- Piece in the middle of a diffusion pump's jet stack. It forms the outside of the nozzle below it and feeds the nozzle above it.
- Datum: its seat on the tube below; heights from there.
- Tube below: 36 mm outside, with a 31.9 mm neck over its top 10 mm. Vapour leaves the neck through holes 4 to 9 mm below the seat. Throat wanted round the 36 mm: 1.6 mm.
- Barrel round the stack: 50 mm bore. The gap at the lower lip shall be 3.25 mm.
- Piece above: seats at 41 mm, with a 23 mm centring bore 3 mm deep. Its skirt is 28.8 mm inside down to 29 mm height, then flares to its lip at 25 mm. Throat wanted there: 0.9 mm.
- The topmost nozzle, throat 39 mm², is fed through this piece too. A 4 mm rod runs up the axis.
- Oil vapour at 250 °C, under vacuum; 14 N spring load from above.
- We need 400 a year.

Two nozzles meet in this piece, and both throats depend on it running true. It is therefore turned in one piece from 6061 bar, with the skirt, the bore and the neck on one axis.

The skirt is 39.2 mm inside, which leaves 1.6 mm round the tube below. A 32 mm register, 3 mm deep, centres it with 0.1 mm of play, so the throat can be off by only 0.05 mm. Outside, the skirt measures 43.5 mm and leaves the 3.25 mm gap to the barrel.

The upper tube is 27 mm across, for the 0.9 mm throat. Nine 5 mm holes in its neck give 177 mm² against the throat's 79 mm². The 19 mm bore, less the rod, has 271 mm², more than twice the 118 mm² of the two nozzles that it feeds.

From the upper throat a cone of about 14° widens to the skirt's full diameter. It leads the vapour outward past the lower lip, with no ledge in its way.

The part in build123d (millimetres):

```python
"""Middle jet."""

from collections import namedtuple
from build123d import *

EDGE = 0.5  # chamfer of turned rims
SLIP = 0.1  # play of turned spigots
Stage = namedtuple("Stage", "d neck bore top ports throat skirt")
LOWER = Stage(d=36, neck=32, bore=28, top=205, ports=14, throat=1.6, skirt=43.5)
MIDDLE = Stage(d=27, neck=23, bore=19, top=246, ports=9, throat=0.9, skirt=36)
NECK_H, REGISTER, VAPOUR_PORT, PORT_DROP = 10, 3, 5, 6.5
SKIRT_H = 16
FLARE_H = 4
LIP = 1


def section(points):
    """Half section through (radius, z) points, to be revolved."""
    with BuildSketch(Plane.XZ) as sketch:
        with BuildLine():
            Polyline(*points, close=True)
        make_face()
    return sketch.sketch


def disc(d, z0, z1, mode=Mode.ADD):
    with Locations((0, 0, (z0 + z1) / 2)):
        Cylinder(d / 2, abs(z1 - z0), mode=mode)


def bore(d, z0, z1):
    disc(d, z0, z1, Mode.SUBTRACT)


def radial(angle, z, r=0):
    """A place whose z axis points away from the pump's axis."""
    return Rot(0, 0, angle) * Pos(r, 0, z) * Rot(0, 90, 0)


def skirt_inside(stage):
    """From the lip up to the seat on that stage's tube (z = 0): flare, throat, ring chamber, register."""
    throat, register = stage.d / 2 + stage.throat, stage.neck / 2
    return [(stage.skirt / 2 - LIP, -SKIRT_H), (throat, FLARE_H - SKIRT_H), (throat, -REGISTER),
            (register, -REGISTER), (register, 0)]


def cone(stage, below):
    """From the throat down to the next lip: the nozzle's inner wall, which leads its vapour out past the skirt below."""
    return [(stage.d / 2, stage.top - below.top + FLARE_H - SKIRT_H), (below.skirt / 2, -REGISTER), (below.skirt / 2, -SKIRT_H)]


def neck(stage, top):
    r = (stage.neck - SLIP) / 2
    return [(r - EDGE, top), (r, top - EDGE), (r, top - NECK_H), (stage.d / 2, top - NECK_H)]


def vapour_ports(stage, top):
    with Locations(*[radial(360 * i / stage.ports, top - PORT_DROP) for i in range(stage.ports)]):
        bore(VAPOUR_PORT, stage.bore / 2 - 1, stage.d / 2)


stage = MIDDLE
below = LOWER

top, r = stage.top - below.top, stage.bore / 2
with BuildPart() as p:
    revolve(section([*skirt_inside(below), (r, 0), (r, top), *neck(stage, top), *cone(stage, below)]))
    vapour_ports(stage, top)

result = p.part
```
